- First gear stage of a robot's base axis: passes a motor's torque to the centre gear of a hollow reducer.
- Driven by a pinion of module 2 with 28 teeth, 133 mm from the wheel's axis; the teeth can overlap over 28 mm. Ratio wanted: 3.75 to 1.
- Bolts to the centre gear's flange (datum face): 132 mm across, six M6 threads on 114 mm, with a hub of 86 mm to centre on.
- A fixed bearing boss, 122 mm across, comes down round the hub to 20 mm above the datum face.
- Peak torque at the pinion is 36 N m, with frequent reversals.
- Runs in grease. The mesh must not run tight with 0.2 mm of runout and centre error.
- 800 a year; cost counts more than the last bit of backlash.

Ratio and centre distance give 28 × 3.75 = 105 teeth of module 2.

At peak torque the tooth force is 36 / 0.028 = 1290 N. Over a 28 mm face that bends the tooth by about 1290 / (28 × 2 × 0.44) = 52 MPa. Reversals and wear still ask for a hard flank, so the wheel is 16MnCr5: turned, hobbed and case-hardened.

The bore is ground afterwards, because it centres the teeth on the hub. The flanks stay as hobbed to save an operation. Each gear's teeth are thinned by 0.1 mm, so the mesh has 0.2 mm of backlash and takes up quench distortion.

The boss leaves only 20 mm above the flange, so the wheel can't be solid. Its web is 10 mm thick, which leaves room for the M6 heads, and the full-width rim stands round the boss. Below the tooth roots the rim is 9.5 mm thick.

The part in build123d (millimetres):

```python
"""J1 wheel."""

import math
from collections import namedtuple
from build123d import *

Z = Vector(0, 0, 1)
PITCH = {3: 0.5, 4: 0.7, 5: 0.8, 6: 1, 8: 1.25, 10: 1.5, 12: 1.75, 16: 2}
CLEAR = {3: 3.4, 4: 4.5, 5: 5.5, 6: 6.6, 8: 9, 10: 11, 12: 13.5, 16: 17.5}
Holes = namedtuple("Holes", "plane spots d depth kind head pitch below sink", defaults=("drill", None, None, 0, 0))


def plane(origin, normal, x_dir):
    return Plane(origin=origin, x_dir=x_dir, z_dir=normal)


def polar(radius, degrees):
    return radius * math.cos(math.radians(degrees)), radius * math.sin(math.radians(degrees))


def bolt_circle(d, count, first=None):
    return [polar(d / 2, (180 / count if first is None else first) + 360 * k / count) for k in range(count)]


def tap_drill(h):
    return round(h.d - (h.pitch or PITCH[h.d]) + 0.01, 1)


def drilled_depth(h):
    return h.depth + (h.below or 3 * (h.pitch or PITCH[h.d])) if h.kind == "tap" else h.depth


def outline(points, on=Plane.XY):
    """A sketch through corners (u, v) or (u, v, radius)."""
    turning = sum(a[0] * b[1] - b[0] * a[1] for a, b in zip(points, [*points[1:], points[0]]))
    with BuildSketch(on) as sketch:
        Polygon(*[p[:2] for p in points[:: 1 if turning > 0 else -1]], align=None)
        for u, v, *radius in points:
            if radius and radius[0]:
                fillet(sketch.vertices().sort_by_distance((u, v, 0))[0], radius[0])
    return sketch.sketch


def turned(points, on=Plane.XY, mode=Mode.ADD):
    """Revolves a half section (radius, height) about the plane's normal."""
    revolve(outline(points, plane(on.origin, -on.y_dir, on.x_dir)), Axis(on.origin, on.z_dir), mode=mode)


def point_height(d):
    return d / 2 / math.tan(math.radians(59))


def drill(*groups):
    for h in groups:
        bore, deep = (tap_drill(h) if h.kind == "tap" else h.d), drilled_depth(h)
        mouth = [(h.head[0] / 2, 0), (h.head[0] / 2, -h.head[1]), (h.d / 2, -h.head[1])] if h.head else [(h.d / 2, 0)]
        if h.sink:
            mouth = [(h.sink / 2 + 1, 0), (h.d / 2, (h.d - h.sink) / 2)]
        thread = [(h.d / 2, -h.depth), (bore / 2, -h.depth)] if h.kind == "tap" else []
        with BuildPart(mode=Mode.PRIVATE) as tool:
            turned([(0, 1), (mouth[0][0], 1), *mouth[1:], *thread, (bore / 2, -deep), (0, -deep - point_height(bore))])
        add([tool.part.moved(h.plane.location * Pos(*spot)) for spot in h.spots], mode=Mode.SUBTRACT)


Centre = namedtuple("Centre", "tube tube_bore tube_flange tube_pcd tube_screw flange pcd screw wheel_at web bearing bearing_at seal lip")
CENTRE1 = Centre(70, 62, 104, 88, 6, 132, 114, 6, 52, 10, (80, 100, 10), 82, (70, 90, 10), 108)
Gear = namedtuple("Gear", "module teeth face length")
WHEEL1 = Gear(2, 105, 28, 28)
BACKLASH = 0.05  # of the module, off each gear's teeth: a mesh of module 2 has 0.2, and takes 0.27 of runout, quench distortion and centre error without running tight


def tip_radius(g):
    return g.module * (g.teeth + 2) / 2


def tooth_gaps(g, z):
    """The gaps between involute teeth of 20 degrees; a tooth lies on +x."""
    pressure, pitch_r = math.radians(20), g.module * g.teeth / 2
    base_r, root_r = pitch_r * math.cos(pressure), pitch_r - 1.25 * g.module

    def flank(r, way, less=0.0):
        a = math.acos(min(base_r / r, 1))
        half = (math.pi + 2 * BACKLASH) * g.module / 4 / pitch_r - (math.tan(pressure) - pressure) + math.tan(a) - a
        return polar(r, way * math.degrees(half - less / r))

    low, high = root_r + 0.3 * g.module, tip_radius(g) + 0.1
    with BuildSketch(mode=Mode.PRIVATE) as gap:
        with BuildLine():
            for way in (1, -1):
                ThreePointArc(flank(low, way), flank(pitch_r, way), flank(high, way))
            ThreePointArc(flank(low, 1), (root_r, 0), flank(low, -1))
            Polyline(flank(high, 1), (high + 1, 0), flank(high, -1))
        make_face()
    return [gap.face().moved(Pos(0, 0, z) * Rot(0, 0, 360 * (k + 0.5) / g.teeth)) for k in range(g.teeth)]


def wheel_section(g, c):
    """z = 0 lies on the centre gear's flange."""
    bore, rim = c.bearing[0] / 2 + 3, tip_radius(g) - 6 * g.module - 2
    return [(bore + 0.5, 0), (tip_radius(g), 0), (tip_radius(g), g.face), (rim, g.face), (rim - 3, c.web), (bore, c.web), (bore, 0.5)]


def wheel_holes(c):
    return Holes(Plane.XY.offset(c.web), bolt_circle(c.pcd, 6), CLEAR[c.screw], c.web + 1)


g = WHEEL1
c = CENTRE1

with BuildPart() as gear:
    turned(wheel_section(g, c))
    extrude(tooth_gaps(g, 0), g.face, dir=Z, mode=Mode.SUBTRACT)
    drill(wheel_holes(c))

result = gear.part
```
